A robot's thigh swings about this shaft, which slides in once the thigh is in place and must come out again for repair. From the outer face of the hip's outer wall, going inward, it passes a 4 mm ball bearing at 0.1 to 2.6 mm, the thigh's eye at 2.7 to 8.9, a bevel wheel up to 12.1, and a second 4 mm bearing up to 14.6. The wheel is locked in the eye and drives it directly, so no torque reaches the shaft; its teeth press across it with up to 105 N at 10.1 mm. An M2 set screw in the eye, 5 mm from the datum, is there to hold it. The robot's middle plane lies at 18.2 mm, with the other hip behind it. On the other side the pitch motor stands 0.3 mm outside the datum and covers the shaft's end. The shaft is fitted on the bench, before the leg is hung on the robot and the motor put on. Ten a year, run indoors.

With no torque to carry, the shaft needs only to be straight, hard and easy to draw out. The force across it alone bends it by 105 x 3.25 x 8.75 / 12 = 249 N mm, or about 40 MPa in a 4 mm section.

I turn it from stainless 420, then harden and grind it. A hard surface resists the set screw and the small movements of a sliding fit. It is ground to 3.99 mm, so it slides through both bearings, the wheel and the eye by hand.

A collar 5 mm across and 0.7 thick lands on the inner ring of the far bearing and sets how deep the shaft goes. The total length is 15.3 mm, flush with the outer wall and 2.9 mm short of the middle plane. The collar lets the shaft out only inward, and the other hip's shaft ends 5.8 mm away, so it can't be drawn with both legs on the robot. For repair, take off the pitch motor and the leg, loosen the set screw, and push the shaft out from its outer end with a 3 mm pin.

A flat 3.2 mm long lies under the set screw. The screw can't then raise a burr that would jam the shaft in its bores.

CAD program (build123d, mm):

```python
"""Hip pitch shaft."""

from build123d import *

LEAD = 0.3                       # lead-in of seats and shaft ends
SLIDE = 0.01
SHAFT_D, SHAFT_FLAT = 4, 1.5     # the flat lies so far from the axis
JOURNAL_D, JOURNAL_FLAT = SHAFT_D - SLIDE, SHAFT_FLAT - SLIDE      # shafts slide through their bearings, wheels and eyes
COLLAR_D, COLLAR_T, SCREW_FLAT_L = 5, 0.7, 3.2      # a shaft's collar stops on an inner ring; the flat under its set screw
BEARING_W = 2.5
HIP_WHEEL = (1.7, 4.9)
EYE_SCREW = 3.9
CHEEK_T = 2
BLOCK_SIDE = 5.2                        # inner face of the wall beside the pitch motor
CUT = Mode.SUBTRACT


def block(x0, x1, y0, y1, z0, z1, mode=Mode.ADD):
    with Locations(((x0 + x1) / 2, (y0 + y1) / 2, (z0 + z1) / 2)):
        Box(abs(x1 - x0), abs(y1 - y0), abs(z1 - z0), mode=mode)


def turned(*points):
    """Revolves an outline of (radius, z) about z."""
    with BuildSketch(Plane.XZ) as outline:
        Polygon(*points, align=None)
    revolve(outline.sketch, Axis.Z)


def stepped(*steps, start=0):
    """A shaft of (diameter, end) steps along z, chamfered at both ends."""
    points, z = [], start
    for d, end in steps:
        points += [(d / 2, z), (d / 2, end)]
        z = end
    first, last = points[0][0], points[-1][0]
    turned((0, start), (first - LEAD, start), (first, start + LEAD), *points[1:-1], (last, z - LEAD), (last - LEAD, z), (0, z))


def flat(at, z0, z1):
    """The flat of a shaft, facing +x."""
    block(at, at + 1, -SHAFT_D, SHAFT_D, z0, z1, CUT)


def screw_flat(at):
    return at - SCREW_FLAT_L / 2, at + SCREW_FLAT_L / 2


PITCH_SHAFT_START = -BLOCK_SIDE - CHEEK_T
PITCH_COLLAR = HIP_WHEEL[1] + BEARING_W - PITCH_SHAFT_START
PITCH_SHAFT_STEPS = [(JOURNAL_D, PITCH_COLLAR), (COLLAR_D, PITCH_COLLAR + COLLAR_T)]
PITCH_SHAFT_FLATS = [screw_flat(HIP_WHEEL[0] - EYE_SCREW - PITCH_SHAFT_START)]
steps = PITCH_SHAFT_STEPS
flats = PITCH_SHAFT_FLATS

with BuildPart() as shaft:
    stepped(*steps)
    for ends in flats:
        flat(JOURNAL_FLAT, *ends)

result = shaft.part
```
